This part joins a gear reducer to the pinion that turns one axis of a welding positioner. Taking the reducer's output face as zero: it has a 62 mm pilot bore and eight M10 threads, 20 deep, on a 125 mm circle. Two O-rings in that face, 76 × 3 mm inside the screws and 138 × 2 mm outside them, seal against this part and keep grease out of the screw holes. A rotary seal for a 150 mm shaft lies from 5 to 18 mm and runs on this part. The pinion's hub stands at 18 mm; its bore is 70 mm, 55 deep, with two opposite keyways for 20 × 12 × 50 keys, and an end washer with an M12 screw holds it on. The middle of the teeth is 44 mm beyond the hub's foot, at a radius of 100 mm. An emergency stop puts 1,600 Nm through it, either way round. Grease inside, welding dust outside. 300 a year.

1,600 Nm at a 100 mm radius is 16 kN on the teeth, about 17 kN with the separating force. That bends the journal as well as twisting it. I turn the part from toughened 42CrMo4 in one piece: a 150 × 18 mm flange, a 5 mm pilot and a 70 mm journal.

Where the keyways begin, even a plain 55 mm core sees only 17,000 × 42 / 16,300 = 44 MPa in bending. The keys decide more. One key would press its slot at about 230 MPa; two opposite ones halve that.

The flange's rim is ground, since the seal runs on it, and so is the journal. Grinding alone isn't enough for the rim: toughened steel has about 30 HRC, and beside welding dust a seal's track needs about 55, or the lip wears a groove and lets grease out. So I have the rim hardened by induction to 55 HRC, with 1 mm of hard depth left after grinding; that is done before the counterbores are cut, as they leave only 3.5 mm of wall. Both ends of the rim are chamfered. Eight counterbores, 11 mm deep, sink the screw heads into the flange. The journal is 54 mm long, 1 mm less than the bore, so the end washer clamps the pinion and not the shaft.

The part in build123d (millimetres):

```python
"""Stub shaft. Bolts to the reducer's output on z = 0, and carries the pinion on two keys; the output seal runs on its rim.

Toughened 42CrMo4; the rim is hardened by induction to 55 HRC, 1 deep after grinding, before the counterbores are cut.
"""

import math
from build123d import *

CLEAR = {4: 4.5, 5: 5.5, 6: 6.6, 8: 9, 10: 11, 12: 13.5}  # ISO 273, medium
PITCH = {4: 0.7, 5: 0.8, 6: 1, 8: 1.25, 10: 1.5, 12: 1.75}
CBORE_D, CBORE_DEPTH = 18, 11  # for M10 socket screws
LEAD_IN = 1
RV_OUT_PCD = 125
RV_OUT_SCREWS = 8
RV_OUT_PILOT = 62
FIT = 0.04  # clearance of a pilot, on its diameter
STUB_RIM, STUB_FLANGE, STUB_PILOT_H, STUB_D, STUB_L = 150, 18, 5, 70, 54
STUB_TAP_DEPTH, STUB_DRILL_DEPTH = 24, 30
KEY = (20, 12, 50)
KEY_SHAFT = 7.5


def polar(radius, angle):
    return radius * math.cos(math.radians(angle)), radius * math.sin(math.radians(angle))


def circle_of(count, diameter, start=0):
    return [polar(diameter / 2, start + 360 * k / count) for k in range(count)]


def drill(points, diameter, start, depth):
    """Round holes from the level start, depth down; a negative depth goes up."""
    with Locations(*[(x, y, start - depth / 2) for x, y in points]):
        Cylinder(diameter / 2, abs(depth), mode=Mode.SUBTRACT)


def tap_blind(points, size, start, thread, drilled, pitch=None):
    """Blind tapped holes, with the tap drill running on; negative depths go up."""
    drill(points, size, start, thread)
    drill(points, round(size - (pitch or PITCH[size]) + 0.01, 1), start, drilled)


def outline(points, plane=Plane.XY):
    """A polygon; a corner's third number is its radius."""
    with BuildSketch(plane) as shape:
        Polygon(*[p[:2] for p in points], align=None)
        for x, y, radius in (p for p in points if len(p) == 3):
            fillet(shape.vertices().sort_by_distance((x, y, 0))[0], radius)
    return shape.sketch


def chamfered(points):
    """A turned contour (radius, z); a corner's third number is its chamfer or, if negative, its fillet."""
    out = []
    for before, point, after in zip([points[-1], *points], points, [*points[1:], points[0]]):
        here = Vector(point[:2])
        if len(point) == 3 and point[2] > 0:
            out += [tuple(here + (Vector(p[:2]) - here).normalized() * point[2])[:2] for p in (before, after)]
        else:
            out.append((*point[:2], *map(abs, point[2:])))
    return out


def half_section(points):
    return outline(chamfered(points), Plane.XZ)


RV_OUT_HOLES = circle_of(RV_OUT_SCREWS, RV_OUT_PCD, 180 / RV_OUT_SCREWS)
STUB_PILOT, STUB_JOURNAL, STUB_END = RV_OUT_PILOT - FIT, STUB_D - FIT / 2, STUB_FLANGE + STUB_L


def stub_section(stock=0):
    """With this much stock on the radii that are ground."""
    rim, journal = STUB_RIM / 2 + stock, STUB_JOURNAL / 2 + stock
    return [(0, -STUB_PILOT_H), (STUB_PILOT / 2, -STUB_PILOT_H, LEAD_IN), (STUB_PILOT / 2, 0), (rim, 0, 2 * LEAD_IN + stock),
            (rim, STUB_FLANGE, LEAD_IN + stock), (journal, STUB_FLANGE), (journal, STUB_END, LEAD_IN + stock), (0, STUB_END)]


with BuildPart() as shaft:
    revolve(half_section(stub_section()), Axis.Z)
    drill(RV_OUT_HOLES, CLEAR[10], STUB_FLANGE, STUB_FLANGE)
    drill(RV_OUT_HOLES, CBORE_D, STUB_FLANGE, CBORE_DEPTH)
    tap_blind([(0, 0)], 12, STUB_END, STUB_TAP_DEPTH, STUB_DRILL_DEPTH)
    for side in (-1, 1):
        with BuildSketch(Plane.YZ.offset(side * (STUB_D / 2 - KEY_SHAFT))):
            with Locations((0, STUB_FLANGE + STUB_L / 2)):
                SlotOverall(KEY[2], KEY[0], rotation=90)
        extrude(amount=side * KEY_SHAFT, mode=Mode.SUBTRACT)

result = shaft.part
```
